Background: this link of a spraying robot holds a tilting wrist from one side only, and houses the motor that tilts it.

Datum: wrist centre; x forward, y toward the carrying side, z up.
- Tubular neck behind: ends at x −295, 120 mm outside, 88 mm bore, six M6 on a 107 mm circle, one 4 mm dowel at the bottom.
- Tilt reducer: lies against y 86 from the wrist's side, on the y axis; 80 mm pilot, twelve M4 on a 102 mm circle.
- Tilt motor: 60 mm square, 126 mm long, axis 232 mm behind the reducer's, on a slotted plate at y 99. The belt runs at y 118 and needs a removable cover.
- The wrist sweeps a 155 mm radius between y −84 and 84.
- Load: 180 N in any direction at x 215, 8 kg of wrist, 127 N m of drive torque.
- A gun valve (two M5, 70 mm apart) and hose clamps mount outside.
- Cables run inside, from the neck to the reducer's belt side. A clip on a spacer holds them at the neck (one M5), and a guard at y 132, on four M5 spacers 30 mm long, keeps them off the belt.
- Sealed against solvent and water; 200 a year.

The motor wants a box behind the wrist and the reducer wants an arm beside it, so I cast both as one: A356 in sand, cored, parted through the two axes, then milled at the seats.

The box has 6 mm walls and stops short of the wrist's sweep. An opening of 122 × 108 mm in its front gives access to plugs and neck screws.

The cheek is a channel from y 89 to 122, with an 8 mm floor and 7 mm rim walls, and the belt runs along it. Sideways loads bend it across its shallow 33 mm, where a bare rim is weak. A lip, 8 mm thick and reaching 15 mm in from the wall, therefore follows both sides and the round end. It also gives the cover's gasket a wide seat.

The motor passes through a 68 × 78 mm window, and a notch in its front edge, 20 mm deep and 24 mm high, lets the cables out to the belt side. The valve and clamp taps end blind in bosses, so they can't leak.

CAD program (FreeCAD, mm):

```python
"""Forearm."""

import math
import FreeCAD as App
import Part
from FreeCAD import Vector

WALL, DRAFT, LEAD = 6, 1.2, 0.5  # cast wall; draft; lead-in chamfer
SLOPE = math.tan(math.radians(DRAFT))
SLIP = 0.03
EASY = 0.14
PITCH = {3: 0.5, 4: 0.7, 5: 0.8, 6: 1, 8: 1.25, 10: 1.5, 12: 1.75, 14: 1.5, 16: 1.5, 20: 1.5}  # M14 to M20 are the fine threads of ports and bulkhead sockets
TAP_DRILL = {3: 2.5, 4: 3.3, 5: 4.2, 6: 5, 8: 6.8, 10: 8.5, 12: 10.2, 14: 12.5, 16: 14.5, 20: 18.5}
CLEARANCE = {3: 3.4, 4: 4.5, 5: 5.5, 6: 6.6, 8: 9, 10: 11, 12: 13.5, 16: 18}
COUNTERBORE = {3: 6.5, 4: 8, 5: 9.5, 6: 11, 8: 14.5, 10: 18, 16: 33}
CENTRE = ((0, 0),)


def polar(r, angle):
    return r * math.cos(math.radians(angle)), r * math.sin(math.radians(angle))


def circle_of(d, count, first=0):
    return tuple(polar(d / 2, first + k * 360 / count) for k in range(count))


def corners(x, y, at=(0, 0)):
    return tuple((at[0] + a * x, at[1] + b * y) for a, b in ((1, 1), (-1, 1), (-1, -1), (1, -1)))


# Each feature starts from a flat face at height z of a frame; out is +1 if it looks along the frame's z, -1 if against it.
def holes(frame, z, out, spots, kind, d, depth, sink=0):
    """A pattern of holes. kind: "clear" for a screw of size d, "tap", "tap through", "ream" or "drill"; sink: depth of a counterbore."""
    full = CLEARANCE[d] if kind == "clear" else d
    tools = rod(frame, full, z, z - out * depth, spots)
    if kind in ("tap", "ream"):
        pilot = TAP_DRILL[d] if kind == "tap" else d - 0.2
        tools += rod(frame, pilot, z, z - out * drilled_depth(kind, d, depth), spots)
    if sink:
        tools += rod(frame, COUNTERBORE[d], z, z - out * sink, spots)
    return tools


def bore(frame, z, out, d, depth, spots=CENTRE, lead=LEAD):
    """A round, flat-bottomed seat with a lead-in."""
    tools = rod(frame, d, z, z - out * depth, spots)
    if lead:
        tools += rod(frame, d + 2 * lead, z, z - out * lead, spots, 45)
    return tools


def mark(frame, z, out, angle, radii, width, depth=1.5):
    """A radial notch between two radii. At a joint's zero, a blade gauge of their width lies in the notches of both its sides"""
    start, end = (polar(r, angle) for r in radii)
    return [slab(frame, slot(start, end, width), z + out, z - out * depth)]


SMALL_MARK = 3
FLAT = App.Placement()
ALONG_X = App.Placement(Vector(0, 0, 0), App.Rotation(Vector(0, 1, 0), Vector(0, 0, 1), Vector(1, 0, 0), "ZXY"))  # its x and y are the piece's y and z
ALONG_Y = App.Placement(Vector(0, 0, 0), App.Rotation(Vector(-1, 0, 0), Vector(0, 0, 1), Vector(0, 1, 0), "ZXY"))  # its x and y are the piece's -x and z
CARRIER_PILOT = 3
SHORT_STANDOFF = 30
STANDOFF_STUD = 6
WAVE_PILOT = 80
WAVE_CASE_SPOTS = circle_of(102, 12, 15)
WAVE_PIN = 4
BELT_Z = 32
J5_CENTRES = 232
BELT_TO_MOTOR = 19
PLATE_SPOTS = corners(15, 46, (J5_CENTRES, 0))
BOX_HATCH, BOX_HATCH_RIM = (122, 108), 15  # the opening in the box's front, behind the wrist, and the rim round it
BOX_HATCH_SPOTS = (*corners(36, BOX_HATCH[1] / 2 + 7.5), (BOX_HATCH[0] / 2 + 7.5, 0), (-BOX_HATCH[0] / 2 - 7.5, 0))
HOSE_BOSS, HOSE_TAP = (16, 20), 12  # a pair of blind M6 for the clamps of the gun's hoses, which run outside
HOSE_SPOTS = ((-240, -40), (-240, -80))
BOX_BACK, BOX_FRONT, BOX_NEAR, BOX_HALF, BOX_CHAMFER, BOX_BROW, BOX_CORNER, BOX_EDGE = -294, -168, -141, 97, 36, 22, 27, 5
CHEEK_IN, CHEEK_FLOOR, CHEEK_OUT, CHEEK_R, CHEEK_BACK, J5_SEAT_Y, J5_PAD_D = 89, 97, 122, 87, 2, 86, 124
CHEEK_WALL, CHEEK_LIP, CHEEK_LIP_THICK, CHEEK_LIP_BLEND = WALL + 1, 15, 8, 3
J5_FRAME = App.Placement(Vector(0, J5_SEAT_Y, 0), ALONG_Y.Rotation)
J5_PLATE_Z, MOTOR_PAD, MOTOR_WINDOW = BELT_Z - BELT_TO_MOTOR, (80, 106), (68, 78)
CABLE_WINDOW = (30, 24)
CABLE_WINDOW_AT = (189, 0)
GUARD_Z = 46
GUARD_BOSS = 14
GUARD_SPOTS = ((136, 32), (60, 38), (60, -38), (136, -32))
NECK_PCD, NECK_PAD = 107, 12
NECK_TUBE_D = 120
NECK_END = -295
NECK_SPOTS = circle_of(NECK_PCD, 6)
NECK_PAD_D = 134
NECK_WAY = 84
BOX_HATCH_X = BOX_FRONT + 3
BOX_HATCH_FRAME = App.Placement(Vector(BOX_HATCH_X, 0, 0), ALONG_X.Rotation)
BELT_COVER_SPOTS = (*((x, way * y) for x, y in ((284, 60), (210, 89), (105, 85), (0, 79)) for way in (1, -1)), (8 - CHEEK_R, 0))
VALVE_SPOTS = ((-276, -94), (-206, -94))  # blind taps in the roof for the gun's trigger valve, each closed by a screw
VALVE_SEAT = (11, 1.5)  # the spot face under each of these screws


def fillet_polyline(points, radius, closed=False):
    """The edges of a polyline with rounded corners."""
    points = [Vector(x, y, 0) for x, y in points]
    count = len(points)
    arcs = []
    for k in range(count) if closed else range(1, count - 1):
        corner = points[k]
        back = (points[k - 1] - corner).normalize()
        ahead = (points[(k + 1) % count] - corner).normalize()
        half = back.getAngle(ahead) / 2
        reach = radius / math.tan(half)
        middle = corner + (back + ahead).normalize() * (radius / math.sin(half) - radius)
        arcs.append((corner + back * reach, middle, corner + ahead * reach))
    last = arcs[-1][2] if closed else points[0]
    edges = []
    for start, middle, end in arcs:
        edges.append(Part.LineSegment(last, start).toShape())
        edges.append(Part.Arc(start, middle, end).toShape())
        last = end
    if not closed:
        edges.append(Part.LineSegment(last, points[-1]).toShape())
    return edges


def rounded(width, height, radius, at=(0, 0)):
    return Part.Face(Part.Wire(fillet_polyline(corners(width / 2, height / 2, at), radius, True)))


def slot(start, end, width):
    start, end = Vector(*start, 0), Vector(*end, 0)
    along = (end - start).normalize() * (width / 2)
    across = Vector(-along.y, along.x, 0)
    return Part.Face(Part.Wire([
        Part.LineSegment(start - across, end - across).toShape(),
        Part.Arc(end - across, end + along, end + across).toShape(),
        Part.LineSegment(end + across, start + across).toShape(),
        Part.Arc(start + across, start - along, start - across).toShape()]))


def slab(frame, outline, z0, z1):
    """Extrudes an outline from z0 to z1 of a frame."""
    place = frame * App.Placement(Vector(0, 0, z0), App.Rotation())
    return outline.transformed(place.toMatrix()).extrude(frame.Rotation.multVec(Vector(0, 0, z1 - z0)))


def rod(frame, d, z0, z1, spots=CENTRE, draft=0):
    """Round bosses or holes from z0 to z1 of a frame; with draft they narrow toward z1."""
    height = abs(z1 - z0)
    axis = frame.Rotation.multVec(Vector(0, 0, math.copysign(1, z1 - z0)))
    rods = []
    for x, y in spots:
        base = frame.multVec(Vector(x, y, z0))
        if draft:
            rods.append(Part.makeCone(d / 2, d / 2 - height * math.tan(math.radians(draft)), height, base, axis))
        else:
            rods.append(Part.makeCylinder(d / 2, height, base, axis))
    return rods


def drilled_depth(kind, d, depth):
    """How deep the full diameter of the drill goes: past the thread or the reamed length."""
    return depth + {"tap": 3 * PITCH.get(d, 0), "ream": 0.6}.get(kind, 0)


def facet(a, b, c, inside=(0, 0, 0)):
    """The plane through three corners, looking away from the point inside."""
    a, b, c, inside = Vector(*a), Vector(*b), Vector(*c), Vector(*inside)
    normal = (b - a).cross(c - a).normalize()
    return a, normal if normal.dot(a - inside) > 0 else normal * -1


def trim(shape, plane, shift=0):
    """Takes away what lies beyond a plane that is shifted along its normal."""
    point, normal = plane
    beyond = Part.makeBox(4000, 4000, 4000, Vector(-2000, -2000, 0))
    beyond.Placement = App.Placement(point + normal * shift, App.Rotation(Vector(0, 0, 1), normal))
    return shape.cut(beyond)


def across_y(y):
    return Vector(0, y, 0), Vector(0, 1, 0)


def faceted(facets, edge, wall=0):
    """The block that the facets enclose, with rounded edges; with wall, the room inside it."""
    radius = max(edge - wall, 3)
    block = Part.makeBox(1500, 1500, 1500, Vector(-750, -750, -750))
    for plane in facets:
        block = trim(block, plane, -wall - radius)
    return Part.makeSolid(block.Solids[0].makeOffsetShape(radius, 0.0001, inter=True, join=0))


def hatch_outline(size, rim=0):
    return rounded(size[0] + 2 * rim, size[1] + 2 * rim, 20 + rim)


def box_facets():
    inside, lean, facets = (BOX_BACK / 2 + BOX_FRONT / 2, 0, 0), BOX_HALF * SLOPE, []
    for z in (BOX_HALF, -BOX_HALF):
        way = math.copysign(1, z)
        facets += [facet((0, 0, z), (1, 0, z), (0, 1, z), inside),
                   facet((BOX_BACK, 0, 0), (BOX_BACK, 1, 0), (BOX_BACK + lean, 0, z), inside),
                   facet((BOX_FRONT, 0, 0), (BOX_FRONT, 1, 0), (BOX_FRONT - lean, 0, z), inside),
                   facet((0, BOX_NEAR, 0), (1, BOX_NEAR, 0), (0, BOX_NEAR + lean, z), inside),
                   facet((0, BOX_NEAR + BOX_CHAMFER, z), (1, BOX_NEAR + BOX_CHAMFER, z), (0, BOX_NEAR, z - way * BOX_CHAMFER), inside),
                   facet((BOX_FRONT - BOX_BROW, 0, z), (BOX_FRONT - BOX_BROW, 1, z), (BOX_FRONT, 0, z - way * BOX_BROW), inside),
                   facet((BOX_FRONT, BOX_NEAR + BOX_CORNER, 0), (BOX_FRONT - BOX_CORNER, BOX_NEAR, 0), (BOX_FRONT - 1.5 * lean, BOX_NEAR + BOX_CORNER, z), inside)]
    return [*facets, across_y(CHEEK_OUT + 20)]


def cheek_outline(inset=0, back=CHEEK_BACK):
    """The outline of the belt housing in the frame of J5, which is also that of its cover."""
    half, r, end = BOX_HALF - inset, CHEEK_R - inset, -BOX_BACK - back - inset
    edges = fillet_polyline([(0, r), (-BOX_FRONT + BOX_BROW, half), (end, half), (end, -half), (-BOX_FRONT + BOX_BROW, -half), (0, -r)], 6)
    edges.append(Part.Arc(Vector(0, -r, 0), Vector(-r, 0, 0), Vector(0, r, 0)).toShape())
    return Part.Face(Part.Wire(edges))


def forearm_skin():
    lean = BOX_HALF * SLOPE
    cheek = slab(ALONG_Y, cheek_outline(back=20), CHEEK_IN - 1, CHEEK_OUT + 10)
    for z in (BOX_HALF, -BOX_HALF):
        cheek = trim(cheek, facet((0, CHEEK_IN, 0), (1, CHEEK_IN, 0), (0, CHEEK_IN + lean, z), (0, CHEEK_OUT, 0)))
    skin = faceted(box_facets(), BOX_EDGE).fuse(cheek).removeSplitter()
    skin = trim(skin, across_y(CHEEK_OUT))
    return skin.fuse([
        *rod(J5_FRAME, J5_PAD_D, 0, 8),
        *rod(ALONG_X, NECK_PAD_D, NECK_END - CARRIER_PILOT, BOX_BACK + 5),
        slab(BOX_HATCH_FRAME, hatch_outline(BOX_HATCH, BOX_HATCH_RIM), 0, -8)]).removeSplitter()


def forearm_room():
    motor = (J5_CENTRES, 0)
    chamber = slab(ALONG_Y, cheek_outline(CHEEK_WALL), CHEEK_FLOOR, CHEEK_OUT - CHEEK_LIP_THICK)
    lip = [e for e in chamber.Edges if e.CenterOfMass.y > CHEEK_OUT - CHEEK_LIP_THICK - 0.01]
    chamber = chamber.makeFillet(CHEEK_LIP_BLEND, lip)
    chamber = chamber.fuse(slab(ALONG_Y, cheek_outline(CHEEK_WALL + CHEEK_LIP, CHEEK_BACK - CHEEK_LIP), CHEEK_FLOOR, CHEEK_OUT)).removeSplitter()
    chamber = chamber.cut(rod(ALONG_Y, 11, CHEEK_FLOOR, CHEEK_OUT, BELT_COVER_SPOTS))
    chamber = chamber.cut(slab(J5_FRAME, rounded(*MOTOR_PAD, 5, motor), 0, J5_PLATE_Z))
    chamber = chamber.cut(rod(J5_FRAME, GUARD_BOSS, 0, GUARD_Z - SHORT_STANDOFF, GUARD_SPOTS))

    room = trim(faceted(box_facets(), BOX_EDGE, WALL), across_y(CHEEK_IN))
    room = room.cut(rod(ALONG_X, NECK_PAD_D - 4, BOX_BACK, NECK_END + NECK_PAD))
    room = room.cut(rod(FLAT, HOSE_BOSS[0], -BOX_HALF, HOSE_BOSS[1] - BOX_HALF, HOSE_SPOTS))
    room = room.cut(rod(FLAT, 13, BOX_HALF, BOX_HALF - 17, VALVE_SPOTS))
    room = room.cut(rod(BOX_HATCH_FRAME, 13, 0, -15, BOX_HATCH_SPOTS))
    return room.fuse([
        chamber,
        slab(J5_FRAME, rounded(*MOTOR_WINDOW, 8, motor), 0, J5_PLATE_Z + 8),
        slab(J5_FRAME, rounded(*CABLE_WINDOW, 8, (CABLE_WINDOW_AT[0] + 4, 0)), 0, J5_PLATE_Z + 8),
        *rod(J5_FRAME, WAVE_PILOT - 6, 0, J5_PLATE_Z),
        *rod(ALONG_X, NECK_WAY, NECK_END - CARRIER_PILOT, BOX_BACK + 20),
        slab(BOX_HATCH_FRAME, hatch_outline(BOX_HATCH), 0, -20)]).removeSplitter()


FOREARM = {"valve seats": bore(FLAT, BOX_HALF, 1, *VALVE_SEAT, VALVE_SPOTS, 0),
           "neck pilot": bore(ALONG_X, NECK_END - CARRIER_PILOT, -1, NECK_TUBE_D + EASY - SLIP, CARRIER_PILOT),
           "neck bolts": holes(ALONG_X, NECK_END + NECK_PAD + 1, 1, NECK_SPOTS, "clear", 6, NECK_PAD + 1, 3),
           "neck dowel": holes(ALONG_X, NECK_END, -1, circle_of(NECK_PCD, 1, 270), "ream", WAVE_PIN, 7),
           "standoff tap": holes(ALONG_X, NECK_END + NECK_PAD, 1, circle_of(NECK_PCD, 1, 150), "tap through", 5, NECK_PAD),
           "guard taps": holes(J5_FRAME, GUARD_Z - SHORT_STANDOFF, 1, GUARD_SPOTS, "tap", 5, STANDOFF_STUD + 1.5),
           "hose taps": holes(FLAT, -BOX_HALF, -1, HOSE_SPOTS, "tap", 6, HOSE_TAP),
           "valve taps": holes(FLAT, BOX_HALF - VALVE_SEAT[1], 1, VALVE_SPOTS, "tap", 5, 10),
           "zero mark": mark(J5_FRAME, CHEEK_IN - J5_SEAT_Y, -1, 180, (76, 91), SMALL_MARK),
           "J5 pilot": bore(J5_FRAME, 0, -1, WAVE_PILOT, CHEEK_FLOOR - J5_SEAT_Y),
           "case taps": holes(J5_FRAME, CHEEK_FLOOR - J5_SEAT_Y, 1, WAVE_CASE_SPOTS, "tap through", 4, CHEEK_FLOOR - J5_SEAT_Y),
           "plate taps": holes(J5_FRAME, J5_PLATE_Z, 1, PLATE_SPOTS, "tap through", 4, J5_SEAT_Y + J5_PLATE_Z - CHEEK_IN),
           "cover taps": holes(ALONG_Y, CHEEK_OUT, 1, BELT_COVER_SPOTS, "tap", 4, 10.5),
           "lid taps": holes(BOX_HATCH_FRAME, 0, 1, BOX_HATCH_SPOTS, "tap", 4, 8.5)}

forearm = forearm_skin().cut(forearm_room())
for tools in FOREARM.values():
    forearm = forearm.cut(tools)

result = forearm.removeSplitter()
Part.show(result)
```
